- Closes the gear case of a sweeping-roller drive and carries one pivot of the floating deck it sits on.
- Datum: output axis at the case rim; x aft, y up, z outward, mm.
- Case rim: a line drawn taut round (0, 0) R12.8, (14.3, 2) R13.8, (33.6, 4.9) R12.2, (40, 16) R13.6, (−8, 14.5) R3.4.
- Output stub in a bush 8 x 4, z −1.6 to 2.4; 6 N.
- Two 2 mm gear pins, fixed in the case, at (14.3, 2) and (33.6, 4.9), ending at z 0.65. Their gears end at z −1.9.
- Screws, 2.2 mm: (−8, 14.5), (5, 17), (23.5, 16).
- Pivot: a 5.3 mm notch at (49, 4), z 2.4 to 5.3; up to 18 N.
- Dust outside, grease inside.
- 50,000 a year.

The lid follows the rim with a 1.6 mm plate and reaches out to the pivot at x = 49. It carries no motor, and its loads are light, so ABS is enough. Moulding forms plate, seats and pivot in one piece.

The bush sits in a boss 11.2 mm across. The boss is closed at its outer end, which keeps dust out and stops the bush from walking.

Both gear pins enter bosses that end 0.15 mm from the gears and so keep them in place. The pin nearer the output has a round seat and places the lid. The other lies in a slot, 2.4 x 2.04 mm, that points at the first. Case and lid may shrink differently, and the slot takes up the difference without bending a pin.

The pivot is a 5 mm trunnion, 2.7 mm long, on a 7 mm shoulder. At 18 N, acting 1.4 mm out, it sees about 2 MPa. A 2.2 mm core hole keeps it from sinking.

CAD program (FreeCAD, mm):

```python
"""Brush gear lid. Here z = 0 is the inner face of the case's floor; the case rim, the brief's datum, lies at z = 10.7."""

import math
import FreeCAD as App
import Part
from FreeCAD import Vector

THIN = 1.6
DRAFT, LEAST_DRAFT = 1, 0.6
LEAD_IN = 0.4
SMALL_CLEAR = 2.5
PINION, WHEEL_36 = (0.6, 12, 0.35), (0.6, 36, -0.35)
COARSE_PINION = (0.8, 12, 0.35)
OUTPUT_24 = (0.8, 24, -0.35)
IDLER = (0.6, 30, 0)
PIN_D = 2
PIN_SLOT = (PIN_D + 0.4, PIN_D + 0.04)  # the lids' slots, a slip fit, take up what case and lid shrink apart
GEAR_W = 3
LAST_CLUSTER_L = 8.5
END_PLAY = 0.15
CASE_R = 13.8
BUSH_D = 8
BUSH_L = 4
BUSH_LIP = 1.2
BRUSH_Y = -8
BRUSH_Z = 20
HOOD_X = 82.6
DECK_PIVOT = (41, 24)
DECK_TRUNNION_D = 5
DECK_LUGS = [(-39.5, -36.5), (97.3, 100.2)]
BRUSH_MOTOR, BRUSH_CASE_DEPTH = (40, 16), 10.7
BRUSH_CASE_SCREWS = [(-8, 14.5), (5, 17), (23.5, 16)]


def polar(r, angle, about=(0, 0)):
    return about[0] + r * math.cos(math.radians(angle)), about[1] + r * math.sin(math.radians(angle))


def cone(r1, r2, start, end, spot=(0, 0)):
    """A round solid at the spot, with radius r1 at start and r2 at end."""
    base, way = Vector(spot[0], spot[1], start), Vector(0, 0, end - start)
    if r1 == r2:
        return Part.makeCylinder(r1, abs(end - start), base, way)
    return Part.makeCone(r1, r2, abs(end - start), base, way)


def disc(d, start, end, spot=(0, 0), lean=DRAFT):
    """A round boss or pocket; it narrows toward the end by lean degrees."""
    return cone(d / 2, d / 2 - abs(end - start) * math.tan(math.radians(lean)), start, end, spot)


def oblong(length, width, at=(0, 0), angle=90):
    """The two end circles of a slot."""
    half = (length - width) / 2
    return [(polar(half, angle + 180, at), width / 2), (polar(half, angle, at), width / 2)]


def belt(circles, z, inset=0):
    """The outline drawn taut round circles (centre, radius), given anticlockwise."""
    circles = [(c, r - inset) for c, r in circles]
    normals = [math.degrees(math.atan2(b[1] - a[1], b[0] - a[0]) - math.acos((ra - rb) / math.dist(a, b)))
               for (a, ra), (b, rb) in zip(circles, circles[1:] + circles[:1])]
    edges = []
    for k, (centre, r) in enumerate(circles):
        start, end = normals[k - 1], normals[k]
        middle = start + (end - start) % 360 / 2
        first, mid, last = [Vector(*polar(r, a, centre), z) for a in (start, middle, end)]
        edges.append(Part.Arc(first, mid, last).toShape())
        onward, radius = circles[(k + 1) % len(circles)]
        edges.append(Part.LineSegment(last, Vector(*polar(radius, end, onward), z)).toShape())
    return Part.Wire(edges)


def tapered(circles, start, end, lean=DRAFT):
    """The belt round the circles as a solid from start to end; it narrows toward the end by lean degrees."""
    if not lean:
        return Part.Face(belt(circles, start)).extrude(Vector(0, 0, end - start))
    inset = abs(end - start) * math.tan(math.radians(lean))
    return Part.makeLoft([belt(circles, start), belt(circles, end, inset)], True, True)


def bore(d, start, end, spot=(0, 0), lead=LEAD_IN, lean=0):
    """A cored hole from start up to end, with a lead-in at the mouth."""
    tip = d / 2 - (end - start) * math.tan(math.radians(lean))
    mouth = cone(d / 2 + lead, d / 2, start, start + lead, spot)
    return mouth.fuse(cone(d / 2, tip, start + lead, end, spot))


def centre_distance(a, b):
    """With the profile shifts, so that every mesh keeps its backlash and its tip clearance."""
    return a[0] * ((a[1] + b[1]) / 2 + a[2] + b[2])


def meet(a, ra, b, rb):
    """The point ra from a and rb from b, to the right of the way from a to b."""
    d = math.dist(a, b)
    return polar(ra, math.degrees(math.atan2(b[1] - a[1], b[0] - a[0]) - math.acos((ra * ra + d * d - rb * rb) / (2 * ra * d))), a)


BRUSH_PIN = polar(centre_distance(COARSE_PINION, OUTPUT_24), 8)
IDLER_PIN = meet(BRUSH_PIN, centre_distance(IDLER, WHEEL_36), BRUSH_MOTOR, centre_distance(PINION, IDLER))
BRUSH_HULL = [((0, 0), 12.8), (BRUSH_PIN, CASE_R), (IDLER_PIN, 12.2), (BRUSH_MOTOR, 13.6), (BRUSH_CASE_SCREWS[0], 3.4)]
BRUSH_GEAR_Z = 0.3
STUB_BUSH_Z = BRUSH_CASE_DEPTH - THIN
BRUSH_LEVEL = BRUSH_GEAR_Z + LAST_CLUSTER_L - GEAR_W
PIN_L = 12
PIN_FOOT = -0.65

pivot, face = (DECK_PIVOT[0] - BRUSH_Y, DECK_PIVOT[1] - BRUSH_Z), BRUSH_CASE_DEPTH + THIN
shoulder = DECK_LUGS[1][0] - 0.1 - HOOD_X - THIN
pin_shoulder, pin_tip = BRUSH_LEVEL + GEAR_W + END_PLAY, PIN_FOOT + PIN_L

plate = tapered([*BRUSH_HULL[:3], (pivot, 4.4), *BRUSH_HULL[3:]], BRUSH_CASE_DEPTH, face)
bosses = [
    disc(4.8, BRUSH_CASE_DEPTH, pin_shoulder, BRUSH_PIN),
    disc(4.8, BRUSH_CASE_DEPTH, pin_shoulder, IDLER_PIN),
    disc(BUSH_D + 2 * THIN, BRUSH_CASE_DEPTH, STUB_BUSH_Z),
    disc(BUSH_D + 2 * THIN, face, STUB_BUSH_Z + BUSH_L + BUSH_LIP),
    disc(DECK_TRUNNION_D + 2, face, shoulder, pivot),
    disc(DECK_TRUNNION_D, shoulder, shoulder + 2.7, pivot, 0),
]
lid = plate.multiFuse(bosses).removeSplitter()

# The first pin's round seat places the lid; the other lies in a slot that points at it.
line = math.degrees(math.atan2(IDLER_PIN[1] - BRUSH_PIN[1], IDLER_PIN[0] - BRUSH_PIN[0]))
slot_mouth = [size + 0.6 for size in PIN_SLOT]
pockets = [
    bore(PIN_D, pin_shoulder, pin_tip + 0.05, BRUSH_PIN, 0.3),
    tapered(oblong(*PIN_SLOT, IDLER_PIN, line), pin_shoulder, pin_tip + 0.05, 0),
    tapered(oblong(*slot_mouth, IDLER_PIN, line), pin_shoulder, pin_shoulder + 0.4, 45),
    bore(BUSH_D - 0.01, STUB_BUSH_Z, STUB_BUSH_Z + BUSH_L, lean=LEAST_DRAFT),
    disc(2.2, BRUSH_CASE_DEPTH, shoulder + 1.2, pivot),
]
pockets += [disc(SMALL_CLEAR, BRUSH_CASE_DEPTH, face, spot, 0) for spot in BRUSH_CASE_SCREWS]
for tool in pockets:
    lid = lid.cut(tool)

result = lid.removeSplitter()
Part.show(result)
```
